A small chemical pump is driven by magnets through a closed wall, so that no shaft passes out of the wet side. The part with that wall joins pump housing and motor. From the housing's joint face, z toward the motor, the wet magnet's face turns at z -4.4 and the drive magnet's at z -1; the drive hub is 34 mm across and hollow, 14 mm wide inside its ring magnet and then 10 mm as far as a screw's head at z 6.6. The housing's bore is 42.3 mm, with a 42 × 2 mm O-ring at its mouth. The motor seats at z 18, and four 3.5 mm screws at (±20, ±20) run from motor to housing. A fixed 4 mm spindle with a flat ends at z 3.9 and must be held from turning. Pressure is 1.6 bar, the speed 10,000 rpm. The magnets' pull presses the impeller, through a thrust ring round the spindle, against the middle of the wall with 30 N. 60,000 are needed a year.

Metal between spinning magnets would heat from eddy currents, so the wall is plastic: PP-GF30, which resists the chemicals and stays stiff.

The magnets leave 3.4 mm. The wall takes 1.8 mm, with 0.9 mm of clearance on the wet side and 0.7 mm on the dry. As a clamped plate of 18.6 mm radius under 1.6 bar, it carries 0.75 × 0.16 × 18.6² / 1.8² = 13 MPa at its rim. The magnets' pull of 30 N on its middle adds 3 × 30 / (2π × 1.8²) = 4.4 MPa there, which makes 17 MPa. The central boss stiffens the wall but draws more stress to its own foot, at 4.25 mm radius: 0.75 × 0.16 × (18.6² − 4.25²) / 1.8² = 12 MPa from the pressure and 4.4 × (2 × 18.6² × ln(18.6 / 4.25) / (18.6² − 4.25²) − 1) = 9 MPa from the pull. The wall's highest stress is therefore 21 MPa.

That boss, 8.5 mm across, stands on the dry side inside the ring magnet. Its blind D-shaped socket holds the spindle against turning without piercing the wall.

A 42 mm plug enters the housing by 3.5 mm and centres the cup, while a flange closes over the O-ring. Beyond it, a sleeve and four columns reach the motor's seat, so the screws pull straight through solid columns.

The model, in build123d:

```python
"""Pump cup. The closed wall between the two magnets, with the spindle's boss and the motor's seat.

The housing's joint face, the brief's z 0, lies at z = 20 here.
"""

import math
from build123d import *

PUMP_SCREWS = [(x, y) for x in (-20, 20) for y in (-20, 20)]
PUMP_TOP = 20
PUMP_MOTOR_Z = 38
PUMP_D = 49
CHAMBER_D = 42
CUP_Z = 16.5
CUP_WALL = 1.8


def tan(angle):
    return math.tan(math.radians(angle))


def outline(corners, r=0):
    """A polygon of (x, y) or (x, y, radius) corners."""
    if sum(a[0] * b[1] - a[1] * b[0] for a, b in zip(corners, [*corners[1:], corners[0]])) < 0:
        corners = corners[::-1]
    with BuildSketch() as sketch:
        Polygon(*[c[:2] for c in corners], align=None)
        for corner in corners:
            if radius := (corner[2] if len(corner) > 2 else r):
                fillet(sketch.vertices().sort_by_distance((*corner[:2], 0))[0], radius)
    return sketch.face()


def rect(x0, x1, y0, y1, r=0):
    return outline([(x0, y0), (x1, y0), (x1, y1), (x0, y1)], r)


def disc(d, x=0, y=0):
    with BuildSketch() as sketch:
        with Locations((x, y)):
            Circle(d / 2)
    return sketch.face()


def prism(sketch, z0, z1, draft=0, on=Plane.XY):
    """A sketch extruded from z0 to z1 over a plane, narrowing by the draft as it goes."""
    solid = extrude(sketch, abs(z1 - z0), taper=draft, mode=Mode.PRIVATE).solid()
    return on.offset(z0).location * (solid if z1 > z0 else solid.mirror(Plane.XY))


def pocket(*args, **words):
    add(prism(*args, **words), mode=Mode.SUBTRACT)


def cone(spot, d, z0, z1, draft=0, on=Plane.XY):
    base, length = Plane(on.from_local_coords((*spot[:2], z0)), x_dir=on.x_dir, z_dir=on.z_dir * (z1 - z0)), abs(z1 - z0)
    return Solid.make_cone(d / 2, d / 2 - length * tan(draft), length, base) if draft else Solid.make_cylinder(d / 2, length, base)


def bosses(spots, *args, **words):
    add([cone(spot, *args, **words) for spot in spots])


def holes(spots, *args, **words):
    add([cone(spot, *args, **words) for spot in spots], mode=Mode.SUBTRACT)


def keyed(d):
    """A shaft's section with one flat."""
    return (disc(d) - rect(d / 2 - 0.5, d, -d, d)).face()


SPINDLE_Z = 3.9
SPINDLE_L = 20

floor = CUP_Z + CUP_WALL
with BuildPart() as cup:
    bosses([(0, 0)], CHAMBER_D, PUMP_TOP, CUP_Z, 0.5)
    bosses([(0, 0)], PUMP_D, PUMP_TOP, PUMP_TOP + 2.5, 1)
    bosses([(0, 0)], CHAMBER_D, PUMP_TOP, PUMP_MOTOR_Z, 1)
    bosses(PUMP_SCREWS, 9, PUMP_TOP, PUMP_MOTOR_Z, 1)
    holes([(0, 0)], CHAMBER_D - 4.4, PUMP_MOTOR_Z, floor, 0.6)
    bosses([(0, 0)], 8.5, floor, SPINDLE_Z + SPINDLE_L + 2, 1)
    pocket(keyed(4.1), CUP_Z, SPINDLE_Z + SPINDLE_L + 0.2)
    holes(PUMP_SCREWS, 4.2, PUMP_MOTOR_Z, PUMP_TOP, 0.7)

result = cup.part
```
